- Inner part of a drawing toy's upper arm, turned by a motor; the outer link lifts off by hand. Datum: shoulder axis and the arm's mid-plane; mm.
- Shaft from below: 5 thick, ending at -7, with two flats 2.9 to 3.0 apart from -13 up. 34 N mm.
- Bearing round it: bore 8.25 at -8, 8.1 at -15. A fixed plate lies over the hub at +3.9.
- Spring coil round the hub, 8.7 inside, between -8 and -4.2. Its leg pushes 12 out from the axis, at -4.5, with up to 19 N mm.
- Straight ahead is the zero: a stop stands 2.5 beside the axis, 7.2 to 15 behind it, top at -4.6. A switch lever lies just above.
- Outer link: joins at 75 on the mid-plane with a 15.5 boss. Its tongue, 10.8 wide and 3.5 deep with 25° flanks, points outward.
- An 8 × 4 magnet, 1.15 under the joint, with a 1.1 lid, 9.8 across, and 12.4 over its two lugs, which are 3 wide and lie square to the arm.
- A child pushes the end against the stop with 20 N.
- 100,000 a year, both sides alike.

One moulding has to be hub, lever and half a coupling, so it is ABS, parted along the mid-plane. The bar is 11 × 7 mm with three pockets underneath, which leave a 2 mm top and 2.5 mm sides.

The hub runs down as a journal, 8.0 mm thick at the mouth of the bearing. It grips the flats with a slot that is 2.86 mm wide for the shaft's last 2.7 mm and drafts open to 2.92 mm at its mouth, to keep the pressing force low. Flats of 2.95 mm and more are still gripped, more lightly, over the rest of their 6 mm. The hub is cored from above to keep its walls even.

A tail 5 mm wide, which ends 12 mm behind the axis, works the switch and meets the stop. It steps down to -6.5 mm behind the coil. The push gives 20 × 75 = 1,500 N mm, or about 156 N on the tail, 9.6 mm from the axis. On the bare tail, bending would be some 33 MPa where it leaves the hub, as only its upper 3.5 mm runs into it. A gusset widens that root to about 7 mm. If it stopped at the mid-plane, it would halve this to 17 MPa, but the low contact, 3.8 mm below the root's middle, would also twist it: 156 × 3.8 = 593 N mm, or some 28 MPa of shear, where ABS yields at about 25. So the gusset is as deep as the hub, from -3.5 to +3.5 mm. The contact then lies 5.55 mm below the root's middle and twists it with 156 × 5.55 = 866 N mm, but on 7 × 7 mm that is only 866 / (0.208 × 7³), or about 12 MPa. With some 5 MPa of shear from the push itself it makes 17, and bending falls to about 8.5 MPa. It still needs a test.

A 2.4 mm peg takes the spring's leg. The end boss has a notch that touches the tongue only at its flanks, so the link centres without play.

The part in FreeCAD (millimetres):

```python
"""Stub arm."""

import math
import FreeCAD as App
import Part
from FreeCAD import Vector

WALL = 2
DRAFT, FIT_DRAFT = 0.8, 0.55  # of walls, and of bores and journals
DECK_Z = 63.5
SHAFT_D, SHAFT_L, FLATS, FLATS_L = 5, 10, 2.95, 6  # the flats are sold as 2.9 to 3
FLATS_GRIP = 0.09
SEAT_L = 2.9
MOTOR_Z = DECK_Z - 9  # the shoulder motors' faces
ARM_Z = 71.5
STUB_L = 75
BAR_W, BAR_H, BAR_R = 11, 7, 2
CHANNEL_W, RIB_T, RIB_PITCH = 6, 1.2, 20  # the bars are hollow underneath
HUB_D, HUB_R = 8, 6.5
TAIL_L, TAIL_W, TAIL_R, TAIL_STEP, TAIL_DEPTH = 12, 5, 1, 5.5, 6.5  # the stub's tail works the home switch and meets the stop
GUSSET = [(3.4, 5.2), (8.6, 2.3)]  # spreads the tail's root over the hub: distances behind the axis, and half widths there
COUPLING_D, COUPLING_H, COUPLING_EDGE = 15.5, 7, 3.5
NOTCH_R, NOTCH_X, NOTCH_W, NOTCH_LEAN = 6, 3.6, 10.8, 10  # the notch runs round a core of this radius, as far as this x
NOTCH_FLANK = 25  # degrees: the flanks centre the link without play, and let it ride out when it is knocked
LID_D, LID_LUGS, LID_T, LID_SINK = 9.8, (12.4, 3), 1.1, 0.05
MAGNET_D, MAGNET_H = 8, 4  # grade N48: through both lids a pair pulls with 6.5 N
PEG_X, PEG_D, PEG_L = 12, 2.4, 2.2


def tan(a):
    return math.tan(math.radians(a))


MAGNET_Z = LID_SINK + LID_T  # of each magnet's face from the coupling's


def frustum(z0, z1, d0, d1, x=0):
    (z0, d0), (z1, d1) = sorted([(z0, d0), (z1, d1)])
    return Part.makeCone(d0 / 2, d1 / 2, z1 - z0, Vector(x, 0, z0))


def post(root, tip, d, x=0):
    """A drafted boss or core pin, d across at its tip."""
    return frustum(root, tip, d + 2 * abs(tip - root) * tan(DRAFT), d, x)


def fit(wide, narrow, d):
    """A bore or journal with the least draft, d across at its wide end."""
    return frustum(wide, narrow, d, d - 2 * abs(wide - narrow) * tan(FIT_DRAFT))


def polygon(points):
    return Part.makePolygon(points + points[:1])


def rounded(x, z, length, width, r):
    """The outline of a rounded rectangle about (x, 0, z)."""
    arcs = [
        Part.makeCircle(r, Vector(x + i * (length / 2 - r), j * (width / 2 - r), z), Vector(0, 0, 1), 90 * k, 90 * k + 90)
        for k, (i, j) in enumerate([(1, 1), (-1, 1), (-1, -1), (1, -1)])
    ]
    edges = []
    for arc, following in zip(arcs, arcs[1:] + arcs[:1]):
        edges += [arc, Part.makeLine(arc.Vertexes[-1].Point, following.Vertexes[0].Point)]
    return Part.Wire(edges)


def block(x, z0, z1, length, width, r):
    """A rounded block, full size at z0 and drafted towards z1."""
    inset = abs(z1 - z0) * tan(DRAFT)
    return Part.makeLoft([
        rounded(x, z0, length, width, r),
        rounded(x, z1, length - 2 * inset, width - 2 * inset, r - inset),
    ], True, True)


def flatted(z, less=0.0, more=0.0):
    """The section of the motor's shaft at its two flats, grown by more all round."""
    r, y = SHAFT_D / 2 + more, (FLATS - less) / 2 + more
    x = math.sqrt(r**2 - y**2)
    a, b, c, d = Vector(x, y, z), Vector(-x, y, z), Vector(-x, -y, z), Vector(x, -y, z)
    return Part.Wire([
        Part.makeLine(a, b),
        Part.Arc(b, Vector(-r, 0, z), c).toShape(),
        Part.makeLine(c, d),
        Part.Arc(d, Vector(r, 0, z), a).toShape(),
    ])


def shaft_seat(less, mouth, end):
    """The hole for a flatted shaft: drafted from its mouth up, and straight where it grips hardest."""
    grip = flatted(end - SEAT_L, less)
    wide = flatted(mouth, less, (end - SEAT_L - mouth) * tan(FIT_DRAFT))
    straight = Part.Face(grip).extrude(Vector(0, 0, SEAT_L))
    return straight.fuse(Part.makeLoft([wide, grip], True, True))


def bar(x0, x1):
    """A length of bar."""
    length = Part.makeBox(x1 - x0, BAR_W, BAR_H, Vector(x0, -BAR_W / 2, -BAR_H / 2))
    return length.makeFillet(BAR_R, [e for e in length.Edges if e.BoundBox.XLength > 1])


def channel(x0, x1):
    """Pockets in a bar's underside, with cross ribs between them."""
    count = max(round((x1 - x0) / RIB_PITCH), 1)
    pitch = (x1 - x0 + RIB_T) / count
    return [
        block(x0 + i * pitch + (pitch - RIB_T) / 2, -BAR_H / 2, BAR_H / 2 - WALL, pitch - RIB_T, CHANNEL_W, 1)
        for i in range(count)
    ]


def lid(height, more=0.0):
    """A magnet's lid with the two lugs that clock it."""
    r = (LID_LUGS[1] + more) / 2
    y = (LID_LUGS[0] + more) / 2 - r
    return Part.makeCylinder((LID_D + more) / 2, height).multiFuse([
        Part.makeBox(2 * r, 2 * y, height, Vector(-r, -y, 0)),
        Part.makeCylinder(r, height, Vector(0, y, 0)),
        Part.makeCylinder(r, height, Vector(0, -y, 0)),
    ]).removeSplitter()


def tongue(more=0.0):
    """The end of the outer link's bar, under the coupling's face; with more, the notch for it, which fits only at the flanks."""
    depth = BAR_H / 2 + 0.1
    foot, lean = NOTCH_W / 2 - depth * tan(NOTCH_FLANK), depth * tan(NOTCH_LEAN)
    across = polygon([
        Vector(0, -NOTCH_W / 2, 0), Vector(0, -foot, -depth), Vector(0, foot, -depth), Vector(0, NOTCH_W / 2, 0),
    ])
    along = polygon([
        Vector(NOTCH_X - more, -BAR_W, 0),
        Vector(NOTCH_X - more + lean, -BAR_W, -depth),
        Vector(COUPLING_D, -BAR_W, -depth),
        Vector(COUPLING_D, -BAR_W, 0),
    ])
    end = Part.Face(across).extrude(Vector(COUPLING_D, 0, 0))
    end = end.common(Part.Face(along).extrude(Vector(0, 2 * BAR_W, 0)))
    return end.cut(frustum(0, -depth, 2 * (NOTCH_R - more), 2 * (NOTCH_R - more + lean)))


def half_coupling(length):
    """The upper half of the coupling boss, with so much bar. The stub's half is the same, turned over."""
    room = post(-BAR_H / 2 - 0.1, 0, COUPLING_D + 0.2).cut(tongue())
    boss = frustum(0, COUPLING_H, COUPLING_D, COUPLING_D - 2 * COUPLING_H * tan(DRAFT))
    boss = boss.makeFillet(COUPLING_EDGE, [e for e in boss.Edges if e.CenterOfMass.z > COUPLING_H - 0.01])
    half = bar(NOTCH_X - 1, length).cut(room).fuse(boss).removeSplitter()
    half = half.cut(tongue(0.08).rotated(Vector(0, 0, 0), Vector(0, 1, 0), 180))
    half = half.cut(lid(MAGNET_Z, 0.1))
    return half.cut(fit(MAGNET_Z, MAGNET_Z + MAGNET_H + 0.05, MAGNET_D + 0.15))


def gusset():
    """Both halves of the gusset, drafted away from z = 0."""
    (x0, y0), (x1, y1) = GUSSET
    slope = (y0 - y1) / (x1 - x0)
    sections = []
    for z in (-BAR_H / 2, 0, BAR_H / 2):
        inset = abs(z) * tan(DRAFT)
        drop = inset * math.sqrt(1 + slope**2)
        xa, ya = x0 + inset, y0 - slope * inset - drop
        xb, yb = x1 - inset, y1 + slope * inset - drop
        sections.append(polygon([Vector(-xa, ya, z), Vector(-xb, yb, z), Vector(-xb, -yb, z), Vector(-xa, -ya, z)]))
    return Part.makeLoft(sections, True, True)


flats = MOTOR_Z + SHAFT_L - FLATS_L - ARM_Z
stub = half_coupling(STUB_L).rotated(Vector(0, 0, 0), Vector(0, 1, 0), 180).translated(Vector(STUB_L, 0, 0))
rim = 2 * HUB_R - BAR_H * tan(DRAFT)
hub = frustum(-BAR_H / 2, 0, rim, 2 * HUB_R).fuse(frustum(0, BAR_H / 2, 2 * HUB_R, rim)).removeSplitter()
stub = stub.fuse(hub).removeSplitter()
for pocket in channel(HUB_R + 1, STUB_L - COUPLING_D / 2 - 0.3):
    stub = stub.cut(pocket)

# the tail, which steps down behind the spring
tail = block(-(TAIL_STEP + TAIL_L) / 2, 0, -TAIL_DEPTH, TAIL_L - TAIL_STEP, TAIL_W, TAIL_R)
# the gusset is as deep as the hub, because the low stop also twists the tail's root
stub = stub.fuse(gusset()).removeSplitter()
stub = stub.fuse(tail).removeSplitter()

foot = flats - 1.8
journal = fit(-BAR_H / 2, foot, HUB_D + 2 * (ARM_Z - BAR_H / 2 - DECK_Z) * tan(FIT_DRAFT))
journal = journal.makeChamfer(0.3, [e for e in journal.Edges if e.CenterOfMass.z < foot + 0.01])
stub = stub.fuse(journal).removeSplitter()
stub = stub.cut(Part.makeCylinder((SHAFT_D + 0.3) / 2, flats - foot, Vector(0, 0, foot)))
stub = stub.cut(shaft_seat(FLATS_GRIP, flats, flats + FLATS_L + 0.2))
stub = stub.cut(post(BAR_H / 2, WALL - BAR_H / 2, 2 * (HUB_R - WALL)))  # cored from above
stub = stub.cut(post(WALL - BAR_H / 2, flats + FLATS_L + 1.6, HUB_D - 4.6))
# the spring's upper leg bears on this peg
stub = stub.fuse(post(BAR_H / 2 - WALL, -BAR_H / 2 - PEG_L, PEG_D - 0.04, PEG_X))

result = stub.removeSplitter()
Part.show(result)
```
